Between a painting robot's elbow housing and its forearm sits a case that encloses three gear pairs and carries the forearm. Annual need: 150.

The datum is the housing's front face and the forearm axis.
- Housing: flat face 294 × 296 mm round the axis. Two 8 mm dowels stand 160 mm from the axis, at 135° and 315° (0° is the side open to the technician, 90° is up). Its seven M8 threads stand 156 mm from the axis, at 58°, 122°, 148°, 212°, 238°, 302° and 328°.
- Three shafts lie 90 mm from the axis, at 90°, 210° and 330°. Their front bearings, 32 mm outside and 9 wide, start at 161.5 mm.
- Pinions reach 114 mm from the axis, and the foremost ends at 133.8 mm. A 120 mm hub turns through the middle at the front.
- Forearm: its face lies at 175 mm, with a 225.88 mm pilot 3 mm long and eight M6 screws on a 240 mm circle, the first at 22.5°.

Forearm, wrist and tool bend the joint with 400 N m at rest; allow double in motion. The gears need grease in and out, and a way to inspect them. The outside is washed with thinner.

The case is a hollow load path with bearing seats at one end. A cored sand casting in A356 gives that shape at low mass, and 150 a year does not repay a die. The side walls are about 10 mm and the front wall some 24, and the core leaves some 4 mm round the pinions at the tightest place.

At the rear, a 22 mm flange takes seven M8 screws. On its rough, painted cast skin their heads would settle and lose clamping force, so each has a spot face 15 mm across, kept free of paint. It is 2 mm deep, to cut clean even where the skin lies 1 mm low, and leaves 20 mm under the head. The inspection opening, 48 × 68 mm on the 0° side, occupies the eighth place. One dowel enters a hole and the other a slot, so the shafts line up without the pins fighting over their spacing.

The front wall holds the three 32 mm bearing seats and a 226 mm recess for the forearm pilot, all bored from one side. With 800 N m, the most loaded M6 sees 4 × 800 / (8 × 0.24) = 1.7 kN.

The grease nipple's drilling enters the top shaft's bore behind its bearing. The drain opens at the bottom. The casting is painted outside.

CAD program (CadQuery, mm):

```python
"""Gear case. X runs forward along the forearm from the elbow's axis, Y to the 0 degree side and Z up.
The housing's front face lies at X = 400, and the forearm axis at Y = 0, Z = 240."""

from math import atan2, cos, degrees, radians, sin, tan
import cadquery as cq

DRAFT = 1.5
LEAD_IN = 0.5  # chamfer at each seat and shoulder
SNUG = 0.02
DOWEL_FLOAT = 1
SPOT_FACE = 2


def polar(r, angle, centre=(0, 0)):
    return (centre[0] + r * cos(radians(angle)), centre[1] + r * sin(radians(angle)))


def outline(x, centres, r):
    """A wire across X, round corner circles of one radius, given anticlockwise by their centres (y, z)."""
    sides = zip([centres[-1], *centres], [*centres, centres[0]])
    normals = [degrees(atan2(b[1] - a[1], b[0] - a[0])) - 90 for a, b in sides]
    profile = cq.Workplane("YZ", origin=(x, 0, 0))
    for k, (centre, start, end) in enumerate(zip(centres, normals, normals[1:])):
        turn = (end - start) % 360
        first, middle, last = [polar(r, start + turn * t, centre) for t in (0, 0.5, 1)]
        profile = profile.lineTo(*first) if k else profile.moveTo(*first)
        profile = profile.threePointArc(middle, last)
    return profile.close().val()


def stack(*layers):
    """A solid through outlines, each given as (x, centres, radius)."""
    return cq.Workplane(obj=cq.Solid.makeLoft([outline(*layer) for layer in layers], True))


def boss(x, centres, r, height):
    return stack((x, centres, r), (x + height, centres, r - height * tan(radians(DRAFT))))


def spun(places, points):
    """Solids of revolution from (diameter, z) points, one at each place, with Z toward the air."""
    tool = (
        cq.Workplane("XZ")
        .polyline([(d / 2, z) for d, z in points])
        .close()
        .revolve(360, (0, 0, 0), (0, 1, 0))
        .val()
    )
    return places.eachpoint(lambda loc: tool.moved(loc), True)


def drilled(places, d, depth):
    """Drilled depth deep, to the lips of a 118 degree point."""
    return spun(places, [(0, 0), (d, 0), (d, -depth), (0, -depth - 0.3 * d)])


def tapped(places, d, drill, thread, depth):
    """Drilled depth deep, and tapped d over thread."""
    return spun(places, [(0, 0), (d, 0), (d, -thread), (drill, -thread), (drill, -depth), (0, -depth - 0.3 * drill)])


CENTRE = (0, 240)  # of the forearm, in Y and Z
HOUSING_FRONT = 400
CASE_FRONT, NOSE_FACE, CASE_NOSE_R, CASE_WALL_AT = 535, 575, 136, 548
FOREARM_PILOT = 226

# The rim's sides fall away from where the mould parts, at Y = 0
FALL = 77 * tan(radians(DRAFT))
CASE_RIM = [(77, 162 + FALL), (77, 318 - FALL), (0, 318), (-77, 318 - FALL), (-77, 162 + FALL), (0, 162)]
CASE_BODY = [polar(126, angle + 90 * k, CENTRE) for k in range(4) for angle in (21, 69)]
CASE_BODY_FRONT = [polar(122, angle + 90 * k, CENTRE) for k in range(4) for angle in (21, 69)]
HATCH_BOSS = [(140, 246), (140, 342), (100, 342), (100, 246)]
CASE_BOLTS = [polar(156, a, CENTRE) for a in (58, 122, 148, 212, 238, 302, 328)]

# Skin
flange = boss(HOUSING_FRONT, CASE_RIM, 70, 20 + SPOT_FACE).faces(">X").edges().fillet(3)
body = (
    stack((HOUSING_FRONT + 5, CASE_BODY, 26), (CASE_FRONT, CASE_BODY_FRONT, 26))
    .faces(">X").edges().fillet(5)
)
nose = (
    cq.Workplane("YZ", origin=(CASE_FRONT - 15, *CENTRE))
    .circle(CASE_NOSE_R + 1.5)
    .workplane(offset=NOSE_FACE - CASE_FRONT + 15)
    .circle(CASE_NOSE_R)
    .loft(ruled=True)
)
hatch_boss = boss(HOUSING_FRONT, HATCH_BOSS, 10, 124).faces(">X").edges().fillet(4)
skin = flange.union(body).union(nose).union(hatch_boss)

# Room
room = (
    stack((HOUSING_FRONT, CASE_BODY, 15), (CASE_FRONT - 10, CASE_BODY_FRONT, 16))
    .faces(">X").edges().fillet(5)
)
wheel_room = (
    cq.Workplane("YZ", origin=(CASE_FRONT - 20, *CENTRE))
    .circle(119)
    .extrude(CASE_WALL_AT - CASE_FRONT + 20, taper=DRAFT)
    .faces(">X").edges().fillet(4)
)
opening = (
    cq.Workplane("YZ", origin=(CASE_WALL_AT - 5, *CENTRE))
    .circle(65)
    .extrude(32, taper=DRAFT)
)
case = skin.cut(room.union(wheel_room).union(opening))

# Forearm pilot and the seats of the three shafts
case = case.cut(spun(
    cq.Workplane("YZ", origin=(NOSE_FACE, *CENTRE)),
    [(0, 0), (FOREARM_PILOT + 2 * LEAD_IN, 0), (FOREARM_PILOT, -LEAD_IN), (FOREARM_PILOT, -3.5), (0, -3.5)],
))
case = case.cut(spun(
    cq.Workplane("YZ", origin=(NOSE_FACE - 3.5, *CENTRE)).polarArray(90, 90, 360, 3),
    [(0, 0), (32 + 2 * LEAD_IN, 0), (32, -LEAD_IN), (32, -10), (26, -10), (26, -25), (0, -25)],
))

# Hatch
case = case.cut(
    cq.Workplane("XZ", origin=(475, 150, 295)).rect(110, 140).extrude(5).edges("|Y").fillet(12)
)
case = case.cut(
    cq.Workplane("XZ", origin=(472, 145, 294)).rect(48, 68).extrude(60).edges("|Y").fillet(11)
)
case = case.cut(tapped(
    cq.Workplane("ZX", origin=(472, 145, 294)).rarray(76, 64, 2, 2), 5, 4.2, 18.6, 20.2
))

# Case bolts; their seats are kept free of paint
case = (
    case.copyWorkplane(cq.Workplane("YZ", origin=(HOUSING_FRONT + 20 + SPOT_FACE, 0, 0)))
    .pushPoints(CASE_BOLTS)
    .cboreHole(9, 15, SPOT_FACE)
)

# Dowels: the first slides into a hole, the second into a slot that points at it
case = case.cut(drilled(
    cq.Workplane("ZY", origin=(HOUSING_FRONT, *polar(160, 135, CENTRE))), 8 + SNUG, 14
))
case = case.cut(
    cq.Workplane("YZ", origin=(HOUSING_FRONT, *polar(160, 315, CENTRE)))
    .slot2D(8 + SNUG + 2 * DOWEL_FLOAT, 8 + SNUG, 135)
    .extrude(14)
)

# Forearm bolts
case = case.cut(tapped(
    cq.Workplane("YZ", origin=(NOSE_FACE, *CENTRE)).polarArray(120, 22.5, 360, 8), 6, 5, 13, 15
))

# Grease nipple, DIN 71412 A, and drain
case = case.cut(tapped(
    cq.Workplane("XY", origin=(555, 0, CENTRE[1] + CASE_NOSE_R + 1.1)), 10, 9, 10, 36
))
case = case.cut(tapped(
    cq.Workplane("YX", origin=(542, 0, CENTRE[1] - CASE_NOSE_R - 1.1)), 8, 7, 11, 22
))

result = case
```
